Inside a transfer cart's welded frame, this beam lies under one rail of a short track on which a loaded truck stands and drives off sideways. Positions are from the beam's middle and its underside.

1. It spans between two side plates whose inner faces are 3,562 mm apart.
2. A belly plate lies at height 0. A rail bar 50 mm wide is welded on top at height 140.
3. The parked truck puts 13.6 kN on it at each of four places: 735 and 1,090 mm either side of the middle.
4. As the truck leaves, one wheel near the end reaches 30 kN.
5. Up to three leads of up to 10 mm cross it 705 mm from the middle, on one side or the other, 65 mm up.

The truck bends the beam most soon after it starts to leave, 370 mm from its parked place. The end behind it then carries 54.4 × 1,411 / 3,562 = 21.55 kN, and the moment under the second wheel from that end is 21.55 × 1.416 − 13.6 × 0.355 = 25.7 kN·m.

The height is fixed at 140 mm, which leaves width and wall. A square 140 × 140 × 10 hollow section has a modulus of about 193,000 mm³, giving 133 MPa. In S355 that is a factor of more than two and a half, before counting any help from the plates welded to it. A closed box also resists twisting when a wheel flange pushes sideways on the rail, which an I-beam does poorly.

The section is sawn to 3,562 mm, so it fills the space between the side plates and is welded to both. For the leads, a 25 mm hole goes through both walls at each crossing. The holes are close to mid-height, where bending stress is low.

The model, in build123d:

```python
"""Track girder."""

from build123d import *

T19 = 19.05
SIDES = (-1, 1)
CAR_W = 3600
DECK_UNDER = 225
INSIDE_Y = CAR_W / 2 - T19  # from the beam's middle to a side plate's inner face
WINDOW_Y = 705
GIRDER, GIRDER_WALL = 140, 10
WAY_D = 25
WAY_Z = 150
HIGH = (Align.CENTER, Align.CENTER, Align.MAX)
CUT = Mode.SUBTRACT
X, Y, Z = Vector(1, 0, 0), Vector(0, 1, 0), Vector(0, 0, 1)


def facing(point, way):
    """The place of a part whose own z points that way."""
    return Plane(point, x_dir=Y if abs(way.X) > 0.5 else X, z_dir=way).location


def drilled(d, depth, points, way=Z):
    """Holes in the open part, from faces that look that way."""
    with Locations(*[facing(p, way) for p in points]):
        Cylinder(d / 2, depth, align=HIGH, mode=CUT)


def section_bar(w, h, length, wall=0, holes=(), corner=0):
    """Flat bar or hollow section (EN 10219) along y, standing on z = 0; holes: (d, depth, points, way)."""
    with BuildPart() as bar:
        with BuildSketch(Plane.XZ):
            with Locations((0, h / 2)):
                if wall:
                    RectangleRounded(w, h, 2 * wall)
                    RectangleRounded(w - 2 * wall, h - 2 * wall, wall, mode=CUT)
                else:
                    RectangleRounded(w, h, corner) if corner else Rectangle(w, h)
        extrude(amount=length / 2, both=True)
        for hole in holes:
            drilled(*hole)
    return bar.part


ways = [(GIRDER / 2, s * WINDOW_Y, WAY_Z - DECK_UNDER + GIRDER) for s in SIDES]

result = section_bar(GIRDER, GIRDER, 2 * INSIDE_Y, GIRDER_WALL, [(WAY_D, GIRDER, ways, X)])
```
